Spray guns are bolted to this last piece of a robot arm, whose outer face must follow ISO 9409-1-40-4-M6. It mounts on a gear's output face, 64 mm across, with a central recess of 30 x 3 mm and eight M3 threads on a 57 mm circle. A cover surrounds it, with a bore of 66 mm up to 14 mm from that face and 56 mm beyond, and ends at 26 mm; there a lip seal for a 50 mm shaft, 7 mm wide, runs on the part. The tool weighs up to 6 kg, and the joint gives up to 33 N m. Water-borne paint and cleaning water reach it every day. The series is 200 a year.

Daily water and a running seal lead to stainless 304, which needs no coating that a lip could wear through. All main faces are round, so it is turned in one piece and then drilled on the mill.

A 30 mm spigot, 2.5 mm long, centres it in the gear's recess. The base is 64 mm wide and 6 mm thick and takes the eight M3 screws. At 33 N m each carries 33 / (8 x 0.0285) = 145 N, which friction under the heads holds.

Above it the 50 mm neck serves twice: it is the standard's outer diameter and the seal's track. It ends 31 mm from the gear, so the tool's face stands 5 mm clear of the cover.

The face has four M6 threads on a 40 mm circle, 12 mm deep, a 25 mm recess 6 mm deep and a 6 mm pin hole. The middle stays solid, so no water gets through to the gear.

The model, in build123d:

```python
"""Tool flange."""

import math
from typing import NamedTuple
from build123d import *

FLANGE_Z = -135                    # J5 to the tool flange
FIT = 0.04                         # comes off a spigot's diameter
LEAD_IN = 0.5
DRILL_POINT = math.tan(math.radians(31))
PITCH = {3: 0.5, 4: 0.7, 5: 0.8, 6: 1, 8: 1.25, 10: 1.5, 12: 1.75, 16: 2}
TAP_DRILL = {3: 2.5, 4: 3.3, 5: 4.2, 6: 5, 8: 6.8, 10: 8.5, 12: 10.2, 16: 14}
CLEARANCE = {3: 3.4, 4: 4.5, 5: 5.5, 6: 6.6, 8: 9, 10: 11, 12: 13.5, 16: 17.5}
COUNTERBORE = {3: 6.5, 4: 8, 5: 10, 6: 11, 8: 15, 10: 18, 12: 20, 16: 26}
WAYS = {"+X": (1, 0, 0), "-X": (-1, 0, 0), "+Y": (0, 1, 0), "-Y": (0, -1, 0), "+Z": (0, 0, 1), "-Z": (0, 0, -1)}
CUT = Mode.SUBTRACT


def spot(way, level, a=0, b=0):
    """The point at that level on an axis; a and b lie on the two other axes."""
    return {"X": (level, a, b), "Y": (a, level, b), "Z": (a, b, level)}[way[1]]


def along(way, level=0, at=(0, 0)):
    """A place whose z points that way."""
    return Plane(spot(way, level, *at), WAYS["+Y" if "X" in way else "+X"], WAYS[way]).location


def polar(r, angle, centre=(0, 0)):
    return centre[0] + r * math.cos(math.radians(angle)), centre[1] + r * math.sin(math.radians(angle))


def ring(d, count, centre=(0, 0), start=None):
    """A bolt circle; it straddles the axes unless start is given."""
    return [polar(d / 2, (180 / count if start is None else start) + 360 * k / count, centre) for k in range(count)]


def spin(profile, place=Location()):
    """(radius, height) points revolved about z."""
    points = [p for p, q in zip(profile, [*profile[1:], profile[0]]) if math.dist(p, q) > 1e-6]
    return Solid.revolve(Face(Wire.make_polygon([(r, 0, z) for r, z in points])), 360, Axis.Z).moved(place)


def steps(start, *sections, bore=False, edge=LEAD_IN, shoulder=0):
    """The line of a stepped shaft or bore from start upward: (diameter, to) each, with its edges broken; a shoulder stands below (-1) or above (1) it."""
    line, way, air = [], -1 if bore else 1, 1e9 * bore
    sizes = [sections[0][0] if shoulder < 0 else air, *(d for d, _ in sections), sections[-1][0] if shoulder > 0 else air]
    for k, (d, end) in enumerate(sections):
        for z, other, inward in ((start, sizes[k], 1), (end, sizes[k + 2], -1)):
            pair = [(d / 2 - way * edge, z), (d / 2, z + inward * edge)] if way * (d - other) > 4 * edge > 0 else [(d / 2, z)]
            line += pair[::inward]
        start = end
    return line


class Turned(NamedTuple):
    """A piece from the lathe: its outside and its bore, each from the bottom up."""
    outside: list
    inside: list

    def solid(self):
        return spin([*self.outside, *self.inside[::-1]])

    def bore(self):
        return spin([(0, self.inside[0][1]), *self.inside, (0, self.inside[-1][1])])


class Holes(NamedTuple):
    """A pattern of like holes. They enter the face that looks that way at that level; a counterbore rises from it."""
    name: str
    way: str
    level: float
    spots: list
    d: float
    depth: float
    tap: tuple = ()                # size, pitch, depth
    sink: tuple = (0, 0)           # diameter, height
    cone: float = 0                # countersink
    reamed: bool = False
    slant: Location = Location()   # where the pattern's axes lie, on a face that isn't square to the piece's

    def places(self, frame=Location(), rise=0):
        return [frame * self.slant * along(self.way, self.level, at) * Pos(0, 0, rise) for at in self.spots]

    def from_behind(self, level):
        """The same through holes, entered from the other face."""
        return self._replace(way="+-"[self.way[0] == "+"] + self.way[1], level=level, sink=(0, 0))

    def solids(self):
        r = self.d / 2 - 0.1 * self.reamed
        line = [(0, -self.depth - (r * DRILL_POINT if self.d <= 25 else 0)), (r, -self.depth)]
        if self.tap or self.reamed:
            wide, deep = (self.tap[0] / 2, self.tap[2]) if self.tap else (self.d / 2, self.depth - 0.5)
            line, r = [*line, (r, -deep), (wide, -deep)], wide
        line += [(r, r - self.cone / 2), (self.cone / 2, 0)] if self.cone else [(r, 0)]
        line += [(self.sink[0] / 2, 0), (self.sink[0] / 2, self.sink[1])] if self.sink[0] else []
        return [spin([*line, (0, line[-1][1])], place) for place in self.places()]

    def threads(self):
        return [{"male": False, "d": self.tap[0], "pitch": self.tap[1], "from": list(at.position), "to": list((at * Pos(0, 0, -self.tap[2])).position)} for at in self.places()]


def tapped(name, way, level, spots, size, depth):
    return Holes(name, way, level, spots, TAP_DRILL[size], depth + 2 * PITCH[size], tap=(size, PITCH[size], depth), cone=size + 0.6)


def passing(name, way, level, spots, size, grip, sink=0):
    return Holes(name, way, level, spots, CLEARANCE[size], grip + 1, sink=(COUNTERBORE[size], sink) if sink else (0, 0))


def dowelled(name, way, level, spots, d, depth):
    return Holes(name, way, level, spots, d, depth + 2, cone=d + 1, reamed=True)


def cutters(*features):
    return [solid for feature in features for solid in feature.solids()]


PIN_DEPTH = 10


class Reducer(NamedTuple):
    """A reducer with its own main bearing; its output face lies on z = 0 and looks up."""
    label: str
    ratio: float
    grams: int
    output: int
    output_bolts: tuple            # circle, count, size
    flange: int
    flange_bolts: tuple
    nose: int                      # depth of the flange's front
    seat: int                      # and of its back
    pilot: int
    length: int
    input: int
    tail: int                      # depth of the input's end
    hollow: int = 0
    pin: tuple = ()                # radius and size of the dowel in its output

    def outs(self, centre=(0, 0)):
        return ring(*self.output_bolts[:2], centre)

    def bolts(self, centre=(0, 0)):
        return ring(*self.flange_bolts[:2], centre)

    def output_holes(self):
        size = self.output_bolts[2]
        return tapped("output", "+Z", 0, self.outs(), size, 2.5 * size)

    def pin_hole(self):
        return dowelled("pin", "+Z", 0, [(self.pin[0], 0)], self.pin[1], PIN_DEPTH)

    def input_holes(self):
        return tapped("input", "-Z", -self.tail, ring((self.input + self.hollow) / 2, 4), 3 if self.input < 50 else 5, 11)


J6_GEAR = Reducer("strain wave reducer SHG-17-50 with crossed roller bearing", 50, 900, 64, (57, 8, 3), 86, (77, 4, 4), 12, 22, 66, 44, 18, 40)
BODY_Z = (-82, 66)
J6_OUTPUT_Z = BODY_Z[0] - J6_GEAR.seat
TOOL_Z = J6_OUTPUT_Z - FLANGE_Z
TOOL_FLANGE_D, TOOL_BASE, TOOL_RECESS, TOOL_BOLTS, TOOL_PIN = 50, 6, (25, 6), ring(40, 4), [(20, 0)]  # ISO 9409-1-40-4-M6
J6_REGISTER = (30, 3)
TOOL_FLANGE = Turned(steps(0.5 - J6_REGISTER[1], (J6_REGISTER[0] - FIT, 0), (J6_GEAR.output, TOOL_BASE), (TOOL_FLANGE_D - FIT, TOOL_Z)),
                     steps(0.5 - J6_REGISTER[1], (0, TOOL_Z - TOOL_RECESS[1]), bore=True, edge=0) + steps(TOOL_Z - TOOL_RECESS[1], (TOOL_RECESS[0], TOOL_Z), bore=True, shoulder=-1))
TOOL_FLANGE_HOLES = [passing("J6 output", "+Z", TOOL_BASE, J6_GEAR.outs(), 3, TOOL_BASE), tapped("tool", "+Z", TOOL_Z, TOOL_BOLTS, 6, 12), dowelled("pin", "+Z", TOOL_Z, TOOL_PIN, 6, 7)]


def drilled(blank, *features):
    with BuildPart() as piece:
        add(blank)
        add(cutters(*features), mode=CUT)
    return piece.part


result = drilled(TOOL_FLANGE.solid(), *TOOL_FLANGE_HOLES)
```
